A steered drive wheel hangs under this plate, which slides up and down on two guides. Datum: the steering axis, on the underside.

- Slewing ring from below, 240 across, with six M8 threads on a 217 circle from 0°. Its turning race reaches 176.
- Steering reducer on top at (0, 162): nose 68, M8 threads on a 70 square. It drives a gear on the steering axis.
- Guide sleeves, 80 across, pass through at (120, 165) and (−120, −165). Their flanges lie underneath, 128 across, with six M10 screws on a 104 circle. Springs bear on top around them.
- Two steering stops, 30 × 40, welded underneath at (±156, 49).
- A torque arm's M6 screw at (91, −52).

Room: x from −276 to 190, y ±285. The wheel pushes up with 26 kN. We build 40 a year.

The wheel's 26 kN enters through the ring and leaves through two sleeves, 204 mm either side. With 13 kN per sleeve and a lever of about 135 mm, the section across the middle, less the ring's opening, has some 19,300 mm³. That gives 91 N/mm², so 25 mm of S355 is enough.

The blank is laser-cut to 372 × 464 mm. Two corners are cut back where nothing is mounted.

What matters most is the distance between gear and pinion. The ring sits in a recess 5 mm deep and 240.05 mm across, and the reducer in a 68 mm bore. Both are cut in one set-up, so the machine sets the 162 mm. Assembly adds only the play in the fits: 0.025 mm sideways for the ring in its recess, 0.015 mm for the reducer's nose and 0.04 mm for the gear in the ring, some 0.08 mm in all. These seats stay unpainted.

A 182 mm opening clears the turning race. The sleeve holes are 80.5 mm, and the M10 threads are in the plate, so no nuts lie under the springs.

CAD program (CadQuery, mm):

```python
"""Sprung plate. The slewing ring's recess and the reducer's bore are cut in one set-up: they give the gears their centres."""

import math
import cadquery as cq


def grid(us, vs):
    return [(u, v) for u in us for v in vs]


def both(size, about=0):
    return (about - size, about + size)


def row(first, pitch, count):
    return [first + pitch * i for i in range(count)]


def circle(diameter, angles, about=(0, 0)):
    return [(about[0] + diameter / 2 * math.cos(math.radians(a)), about[1] + diameter / 2 * math.sin(math.radians(a))) for a in angles]


CLEAR = {3: 3.4, 4: 4.5, 5: 5.5, 6: 6.6, 8: 9, 10: 11, 12: 13.5, 16: 17.5, 20: 22}  # ISO 273, medium
NOSE_D = 68
NOSE_SCREWS = grid(both(35), both(35))
SLEW_D = 240
SLEW_CIRCLES, SLEW_RELIEF, SLEW_SEAT = (139, 217), 182, SLEW_D + 0.05
SLEW_OUTER = circle(SLEW_CIRCLES[1], row(0, 60, 6))
MODULE = 3
GEAR_TEETH = 90
PINION_TEETH = 18
PINION_Y = MODULE * (GEAR_TEETH + PINION_TEETH) / 2
SLEW_RECESS = 5
SPRUNG_T = 25
GUIDE_PINS = [(120, 165), (-120, -165)]
FLANGE_BOLTS = circle(104, row(0, 60, 6))
SLEEVE_D = 80
SLIP_ARM = (105, -30, 3)


def shifted(points, centres):
    return [(a + u, b + v) for a, b in centres for u, v in points]


SLIP_ARM_AT = circle(2 * SLIP_ARM[0], SLIP_ARM[1:2])[0]

plate = (
    cq.Workplane("XY")
    .polyline([(-186, -232), (-50, -232), (186, -60), (186, 232), (-60, 232), (-186, 125)])
    .close()
    .extrude(SPRUNG_T)
    .edges("|Z")
    .fillet(20)
)
recess = cq.Workplane("XY").circle(SLEW_SEAT / 2).extrude(SLEW_RECESS)

result = (
    plate.cut(recess)
    .faces(">Z")
    .workplane(origin=(0, 0, 0))
    .hole(SLEW_RELIEF)
    .pushPoints([(0, PINION_Y)])
    .hole(NOSE_D)
    .pushPoints(SLEW_OUTER + shifted(NOSE_SCREWS, [(0, PINION_Y)]))
    .hole(CLEAR[8])
    .pushPoints(GUIDE_PINS)
    .hole(SLEEVE_D + 0.5)
    .pushPoints(shifted(FLANGE_BOLTS, GUIDE_PINS))
    .hole(10)
    .pushPoints([SLIP_ARM_AT])
    .hole(6)
)
```
